- A soft bumper on the front of a robot's painted iron arm, for knocks from trays that people carry past. It isn't an end stop.
- Seat: a flat, upright face, 57 mm square with rounded corners. The pad must not overhang it.
- In the middle of the face is an M6 thread, 15 mm deep.
- Knock: a 20 kg tray at walking pace, 1 m/s, so 10 J. No metal may touch the tray.
- Flour dust, damp wiping, a little oil.
- Needed: 1,500 a year, replaceable from the front.

Ten joules are little for rubber: a pad of 54 × 54 × 30 mm holds about 82 cm³, so it takes 0.12 J per cm³. I choose nitrile for the oil, compression-moulded in a two-part mould.

The pad stays 1.5 mm inside the seat's edge all round. Its corners have an 8 mm radius and its front edge a 3 mm round, so a tray that grazes the front slides off instead of catching. One that comes from the side meets 27 mm of almost upright rubber and can catch there, and only the narrow lip under the screw's head holds the pad. The sides lean in by 1.5° for the mould.

One M6 button-head screw holds it through a steel sleeve 4 mm long. The rubber under the head is 4.4 mm thick, so the screw tightens on the sleeve and nips the rubber by 0.4 mm. The head lies in a chamber 11 mm wide inside the pad, under 22.5 mm of rubber. Only a 5 mm hole leads to it from the front, for the 4 mm key. With a hole as wide as the head, a tray's corner would find no rubber just where it sinks deepest.

The screw is pushed into the pad from behind, head first, through the 7.6 mm hole for the sleeve, which stretches by 38%; then the sleeve goes on. The mould's core comes out the same way, at 45%, which nitrile bears. Undone from the front, the screw brings the pad off with it. Flour and damp gather in the key's hole, where no cloth reaches, so it has to be brushed out at cleaning and before the key goes in.

The thickness is for a full knock on the middle. In nitrile of 60 Shore A, a pad only 8 mm thick, with the head 0.7 mm deep in an open hole, gives way at about 6 kN per mm when struck flat, so 10 J press it in by √(2 × 10 J / 6,000,000 N/m) = 1.8 mm, and the tray hits the head.

So the pad is 30 mm thick. Struck flat, it gives way at about 0.45 kN per mm, and 10 J press it in by √(2 × 10 J / 450,000 N/m) = 6.7 mm. A tray's edge goes deeper. It is 2 mm thick, and each mm of its length meets about 2.4 N per mm of depth. Laid across the hole, it bears on some 47 mm of rubber, so it meets 113 N per mm and sinks in by √(2 × 10 J / 113,000 N/m) = 13.3 mm.

A tray's corner, rounded to 30 mm, goes deepest, by 17.5 mm. On either side of the hole it then presses three strips of rubber, 7.5, 8 and 8 mm long, by 16.8, 14.0 and 7.9 mm on average. Both sides together take 2 × ½ × 2.4 × (7.5 × 16.8² + 8 × 14.0² + 8 × 7.9²) = 10,000 N mm, which is the 10 J. That leaves 5 mm of rubber over the head, and rubber stiffens as it is squeezed, which adds to the gap. The pad still has to be tested with a full knock on the middle, flat and with a tray's edge and corner, and looked over for cuts. It also has to be tested with a knock from the side, which must not pull it off the screw.

The model, in FreeCAD:

```python
"""Front pad, drawn lying on its back: z = 0 is the arm's seat, and z points out of it."""

import math
import FreeCAD as App
import Part
from FreeCAD import Vector

DRAFT = math.tan(math.radians(1.5))


def oblong(half, radius, level):
    """A square wire with round corners, centred on the z axis."""
    c = half - radius
    centres = [(c, c), (-c, c), (-c, -c), (c, -c)]
    arcs = [
        Part.makeCircle(radius, Vector(x, y, level), Vector(0, 0, 1), 90 * k, 90 * (k + 1))
        for k, (x, y) in enumerate(centres)
    ]
    edges = []
    for k, arc in enumerate(arcs):
        following = arcs[(k + 1) % 4]
        edges += [arc, Part.makeLine(arc.Vertexes[-1].Point, following.Vertexes[0].Point)]
    return Part.Wire(edges)


def drafted(half, radius, height, edge):
    """A block that leans in from its start, with rounded edges at its narrow end."""
    by = DRAFT * height
    solid = Part.makeLoft([oblong(half, radius, 0), oblong(half - by, radius - by, height)], True, True)
    rims = [e for e in solid.Edges if abs(e.CenterOfMass.z - height) < 0.01]
    return solid.makeFillet(edge, rims)


def spun(edges):
    """A round body from its half section."""
    return Part.Face(Part.Wire(edges)).revolve(Vector(0, 0, 0), Vector(0, 0, 1), 360)


pad = drafted(27, 8, 30, edge=3)  # so thick that a tray's corner stops short of the screw's head

# From the seat: the sleeve's hole, the chamber for the screw's head, and the way in for its key
lower = Part.makePolygon([Vector(x, 0, z) for x, z in [(0, 0), (3.8, 0), (3.9, 4.4), (5.5, 4.4), (5.5, 6.5)]])
crest = Vector(4.5 + math.sqrt(0.5), 0, 6.5 + math.sqrt(0.5))
corner = Part.Arc(Vector(5.5, 0, 6.5), crest, Vector(4.5, 0, 7.5)).toShape()
upper = Part.makePolygon([Vector(x, 0, z) for x, z in [(4.5, 7.5), (2.5, 7.5), (2.5, 30), (0, 30), (0, 0)]])
hole = spun(lower.Edges + [corner] + upper.Edges)

result = pad.cut(hole)
Part.show(result)
```
